Inside a sealed lamp housing 609 mm long, this piece holds the LED board, takes up to 18 W from it to the housing, and forms the tray in which the board is potted. Measured from its centre and its underside, it rests on two shelves from |y| 35 to 47.7, with M3 threads below at x 0, ±135, ±270, y ±39.5; the board is 594 × 50 × 1 mm with M3 screws at x 0, ±135, ±270 on the centre line, and the compound is 5.5 mm deep from the board's underside and runs 2 mm past each board end, held there by 3 mm thick strips. A driver hangs underneath on four M3 screws at x ±80, y ±14, its two leads rise at x -288, 4.8 mm apart, and an M4 earth screw sits at (230, -14); rubber pads, 8 mm thick and squeezed to 6.3 mm by the housing's edges, close its ends, and the yearly need is 5,000.

Heat and a long constant section both point to extruded 6063-T6, sawn and then drilled.

The floor is 5.5 mm thick, enough for the M3 and M4 threads. It also carries 9 W to each side over about 25 mm with less than 1 K of drop. The outer flanges thin to 2.5 mm, lie flat on the shelves and have 3.4 mm clearance holes. At 94.4 mm wide, the carrier keeps 0.5 mm of play on each side.

Two kerbs, 2 mm thick and 52 mm apart, leave 1 mm beside the board. They rise 6.5 mm, so the 5.5 mm of compound stays 1 mm below their tops. The length of 604 mm is the potted length plus the two end strips, and stops 2.5 mm short of each end of the housing. Where no edge presses on them, the end pads stand about 1.7 mm inside the housing, which leaves about 0.8 mm to the carrier. One 12 mm hole passes both leads and leaves room to pot round them.

CAD program (CadQuery, mm):

```python
"""Carrier."""

import cadquery as cq

TIP_RADIUS = 0.5
WEB = 2
PLAY = 0.3
CARRIER_PLAY = 0.5
LEG_Y = 52.5
DIFFUSER_WALL = 2.5
FENCE_Y = LEG_Y - DIFFUSER_WALL - PLAY - WEB
FLANGE = 2.5
BED = 5.5
KERB = 6.5
DAM = 3
BOARD_LENGTH = 594
BOARD_WIDTH = 50
BOARD_END = 2
BOARD_SCREWS = [(k * 135, 0) for k in range(-2, 3)]
CARRIER_SCREW_Y = 39.5
CARRIER_SCREWS = [(x, side * CARRIER_SCREW_Y) for x, y in BOARD_SCREWS for side in (1, -1)]
FEED_X = -288
FEED_HOLE = 12
DRIVER_FIXING = (160, 28)
CARRIER_EARTH = (230, -14)
TROUGH, POTTING_LENGTH = BOARD_WIDTH + 2, BOARD_LENGTH + 2 * BOARD_END
CARRIER_LENGTH = POTTING_LENGTH + 2 * DAM
M3_CLEAR = 3.4


def both_sides(half):
    """The places of one side, then their mirror images, in order round the section."""
    return [*half, *((-y, h) for y, h in reversed(half))]


section = both_sides([
    (FENCE_Y - CARRIER_PLAY, 0),
    (FENCE_Y - CARRIER_PLAY, FLANGE),
    (TROUGH / 2 + WEB, FLANGE),
    (TROUGH / 2 + WEB, BED + KERB),
    (TROUGH / 2, BED + KERB),
    (TROUGH / 2, BED),
])

carrier = (
    cq.Workplane("YZ")
    .polyline(section)
    .close()
    .extrude(CARRIER_LENGTH / 2, both=True)
    .edges("|X")
    .fillet(TIP_RADIUS)
)

carrier = (
    carrier.copyWorkplane(cq.Workplane("XY", origin=(0, 0, BED + KERB)))
    .pushPoints(CARRIER_SCREWS)
    .hole(M3_CLEAR)
    .pushPoints(BOARD_SCREWS)
    .hole(3)
    .rarray(*DRIVER_FIXING, 2, 2)
    .hole(3)
    .pushPoints([CARRIER_EARTH])
    .hole(4)
    .pushPoints([(FEED_X, 0)])
    .hole(FEED_HOLE)
)

result = carrier
```
